- What it does: closes the outlet side of a hot-swap fan module, lets the air out freely and leads the module into its bay.
- Datum: fan axis at the outlet face; z is positive into the fan, x points the way the module is pulled out.
- Fan: 60 mm square, four 4.5 mm holes on a 50 mm square, flange 4 mm thick.
- Bay: 6.3 mm of depth below the fan; walls at y = -32.75 and 30.45.
- Inlet shell: its side wall ends at z = 8.5. A window in it, 7.4 mm wide round x = -17.7 and from z = 12.6 to 14.8, is there to tie both walls together. Behind it the wall's inner side is cut back to y = -31.6, 7.8 mm wide, from the wall's end up to z = 16.
- Top cover: a 2 mm flange slides on along -x, with 4 mm holes at x = 27.2, y = ±25.6. Each must hold 15 N.
- No loose fasteners. V-0, up to 40 °C.
- 500,000 a year.

With no loose fasteners, the fan's four holes have to do the holding. A hook in each is 0.9 mm thick and reaches 0.4 mm behind the flange. A well round its root gives it 4.9 mm to bend over, so the strain on assembly is 2.2%, which PC-ABS stands.

The shell is a 6 mm deep rim round one large opening, moulded along the air axis. Windows through the corner tabs let the mould's steel reach under each barb, so the hooks need no slides. One side core shapes the outside of the wall.

A 7 mm tongue on that wall snaps into the inlet shell's window. It is short: 4.6 mm from the wall to its barb. A barb of 0.85 mm would have to give way by 0.65 mm and strain it by 4.1%, where PC-ABS stands some 2.5% once. So the barb is 0.55 mm high and gives way by 0.35 mm, which strains the tongue by 2.2%, and it still catches by 0.35 mm. The strain has to be proved on first parts.

Toward the cover the rim steps back 2.2 mm for the flange. Two hollow 3.5 mm pins stand there, bevelled where the flange rides up and square where it pulls. The end that enters the bay first is bevelled too.

CAD program (CadQuery, mm):

```python
"""Outlet shell. Here z = 0 is its outer face, 6 mm below the brief's datum at the fan's outlet face; x and y are the same."""

import math
import cadquery as cq

DRAFT = 0.6
SLOPE = math.tan(math.radians(DRAFT))
FAN = 60
FLANGE = 4
HOLE_PITCH, HOLE_D = 50, 4.5
RIM_HEIGHT = 6
OUTLET = RIM_HEIGHT
HOLE = HOLE_PITCH / 2
FOOT_X, HEAD_X, LATCH_Y, BACK_Y = -30.2, 31.2, -32.5, 30.2
WALL_Y, RIM, TAB = -30.2, 1.3, 1.6  # inner face of the side walls; rim and corner tab thickness
SEAM, SEAM_X, ROOT_X = 14.5, -27.5, 2  # where the two side walls meet
OUTLET_POCKET = [(25.3, 21.3), (29.9, 15.4), (29.9, 28.8), (25.3, 28.8)]  # cores the pins' ledge from the fan's side
HOOK_L, HOOK_W, HOOK_T, HOOK_X, BARB, BARB_AT = FLANGE + 1.8, 3, 0.9, 1.6, 0.4, FLANGE + 0.2
HOOK_SUNK = 0.7
HOOK_ROUND = 0.4
OUTLET_HOOKS = [(y, turn) for y in (-HOLE, HOLE) for turn in (0, 180)]
TONGUE_X, TONGUE_W, TONGUE_Y, TONGUE_T, TONGUE_BARB, CATCH_Z, CATCH_H = -17.7, 7, -31.4, 0.9, 0.55, 18.6, 2.2  # a higher barb would overstrain the short tongue
COVER_T = 2
LEDGE = COVER_T + 0.2  # how far the shells step back under the cover's flanges
SILL_X = 24
OUTLET_PINS, OUTLET_PIN_D = [(27.2, -25.6), (27.2, 25.6)], 3.5
PIN_SUNK = 0.3
PIN_BEVEL = 0.9
LEAD_IN = math.tan(math.radians(30))


def level(z):
    return cq.Workplane("XY", origin=(0, 0, z))


def side(y):
    """Sketch in x and z; a negative extrusion goes toward +y."""
    return cq.Workplane("XZ", origin=(0, y, 0))


def end(x):
    """Sketch in y and z."""
    return cq.Workplane("YZ", origin=(x, 0, 0))


def patch(plane, u0, u1, v0, v1):
    return plane.moveTo((u0 + u1) / 2, (v0 + v1) / 2).rect(u1 - u0, v1 - v0)


def hook():
    """Stands on z = 0 in a hole of the fan, and catches behind the flange with its barb toward +x."""
    back, root, r = HOOK_X - HOOK_T, -HOOK_SUNK, HOLE_D / 2
    blade = (
        side(0)
        .polyline([(0, -TAB), (HOOK_X, -TAB), (HOOK_X + 0.06, BARB_AT), (HOLE_D, BARB_AT), (HOLE_D, HOOK_L), (back + 0.07, HOOK_L), (back, root), (0, root)])
        .close()
        .extrude(HOOK_W, both=True)
        .edges(cq.selectors.NearestToPointSelector((back, 0, root)))
        .fillet(HOOK_ROUND)
    )
    sides = patch(level(-TAB), -1, HOLE_D, -HOOK_W / 2, HOOK_W / 2).extrude(TAB + HOOK_L, taper=3)
    barb = [(0, -TAB), (r, -TAB), (r, BARB_AT + 0.3), (r - 0.6, HOOK_L), (0, HOOK_L)]
    turned = side(0).polyline([(BARB + x, z) for x, z in barb]).close().revolve(360, (BARB, 0, 0), (BARB, 1, 0))
    return blade.intersect(sides).intersect(turned)


def hook_window():
    """The way through the corner tab to the barb's underside."""
    return patch(level(-TAB), HOOK_X - 0.3, HOOK_X + 1.9, -HOOK_W / 2, HOOK_W / 2).extrude(TAB + BARB_AT, taper=3)


def hook_well():
    return (
        cq.Workplane("XY", origin=(HOOK_X - HOOK_T / 2 - 0.3, 0, 0))
        .placeSketch(cq.Sketch().rect(HOOK_T + 1.8, HOOK_W + 2).vertices().fillet(0.6))
        .extrude(-HOOK_SUNK, taper=3)
    )


def corner_tabs(z, corners):
    """A round lobe over each hole of the fan, on a gusset that runs out into the rim."""
    tab = (
        level(z)
        .polyline([(31.5, 10.5), (31.5, 31.5), (16.8, 31.5), (20.6, 25), (25, 20.6)])
        .close()
        .extrude(-TAB)
        .union(level(z).pushPoints([(HOLE, HOLE)]).circle(4.9).extrude(-TAB))
    )
    tabs = cq.Workplane("XY")
    for angle in corners:
        tabs = tabs.add(tab.rotate((0, 0, 0), (0, 0, 1), angle))
    tabs = tabs.combine()
    bounds = (
        patch(level(z), FOOT_X + RIM / 2, -FOOT_X - RIM / 2, LATCH_Y + RIM, BACK_Y - RIM / 2)
        .extrude(-TAB)
        .edges("|Z")
        .fillet(1)
    )
    return tabs.intersect(bounds)


def hollow_pins(body, z, tip, d, centres):
    """Each is bevelled toward the cover, whose flange rides up it, and is square on the side that holds."""
    body = body.union(level(z).pushPoints(centres).circle(d / 2).extrude(tip - z, taper=DRAFT))
    body = body.cut(level(tip).pushPoints(centres).circle((d - 1.9) / 2).extrude(2))
    for x, y in centres:
        bevel = [(x + d / 2, tip), (x + d / 2, tip + PIN_BEVEL), (x + d / 2 - PIN_BEVEL / LEAD_IN, tip)]
        body = body.cut(side(y).polyline(bevel).close().extrude(d / 2 + 0.1, both=True))
    return body


def sill_line(inset):
    """Where the outlet's opening runs along the cover's flange; its ends run on past SILL_X into the main opening."""
    return [(SILL_X - 2 - inset, -23.6), (29 - inset, -14.5), (29 - inset, 14.5), (SILL_X - 2 - inset, 23.6)]


wall = (
    side(LATCH_Y)
    .polyline([(SEAM_X, OUTLET), (HEAD_X, OUTLET), (HEAD_X - 0.2, 11.2), (ROOT_X + 1.3, 11.2), (ROOT_X, SEAM - 0.2), (SEAM_X + 0.1, SEAM - 0.2)])
    .close()
    .extrude(LATCH_Y - WALL_Y)
    .edges("|Y")
    .filter(lambda e: e.Center().z > 10)
    .fillet(0.8)
)
# the wall's inner face is drafted
wall = wall.cut(
    end(0)
    .polyline([(WALL_Y, OUTLET), (WALL_Y + 1, OUTLET), (WALL_Y + 1, OUTLET + 10), (WALL_Y - 10 * SLOPE, OUTLET + 10)])
    .close()
    .extrude(FAN, both=True)
)
top = CATCH_Z + CATCH_H
tongue = [(WALL_Y - 0.1, SEAM - 1), (WALL_Y - 0.1, SEAM - 0.2), (TONGUE_Y + TONGUE_T, SEAM + 0.1), (TONGUE_Y + TONGUE_T - 0.06, top), (TONGUE_Y, top),
          (TONGUE_Y - TONGUE_BARB, CATCH_Z + 0.9), (TONGUE_Y - TONGUE_BARB, CATCH_Z + 0.3), (TONGUE_Y, CATCH_Z + 0.3), (TONGUE_Y, SEAM - 1)]
wall = wall.union(end(TONGUE_X).polyline(tongue).close().extrude(TONGUE_W / 2, both=True))

plan = cq.Sketch().rect(HEAD_X - FOOT_X, BACK_Y - LATCH_Y).vertices("<X").fillet(2.5)
shell = (
    cq.Workplane("XY", origin=((FOOT_X + HEAD_X) / 2, (LATCH_Y + BACK_Y) / 2, OUTLET))
    .placeSketch(plan)
    .extrude(-RIM_HEIGHT, taper=DRAFT)
    .faces("<Z")
    .edges()
    .chamfer(0.3)
)
shell = shell.cut(side(0).polyline([(FOOT_X, 0), (FOOT_X + 1.3, 0), (FOOT_X, 2)]).close().extrude(FAN, both=True))  # leads into the bay
shell = shell.cut(patch(level(0), FOOT_X + 2.4, SILL_X - 0.3, WALL_Y - 0.8, BACK_Y - RIM).extrude(RIM_HEIGHT, taper=DRAFT))
shell = shell.cut(level(0).polyline(sill_line(0.3)).close().extrude(RIM_HEIGHT, taper=DRAFT))
shell = shell.cut(patch(level(0), SILL_X - 0.4, FAN, -FAN, FAN).extrude(LEDGE))
shell = shell.union(corner_tabs(OUTLET, (0, 90, 180, 270)))
for way in (1, -1):
    pocket = level(OUTLET).polyline([(x, way * y) for x, y in OUTLET_POCKET]).close().extrude(LEDGE + TAB - OUTLET)
    shell = shell.cut(pocket.edges("|Z").fillet(0.6))
shell = hollow_pins(shell, LEDGE, PIN_SUNK, OUTLET_PIN_D, OUTLET_PINS)
for y, turn in OUTLET_HOOKS:
    window, well, catch = [
        part.translate((-HOLE, y, OUTLET)).rotate((0, 0, 0), (0, 0, 1), turn)
        for part in (hook_window(), hook_well(), hook())
    ]
    shell = shell.cut(window).cut(well).union(catch)
shell = shell.union(wall)

result = shell
```
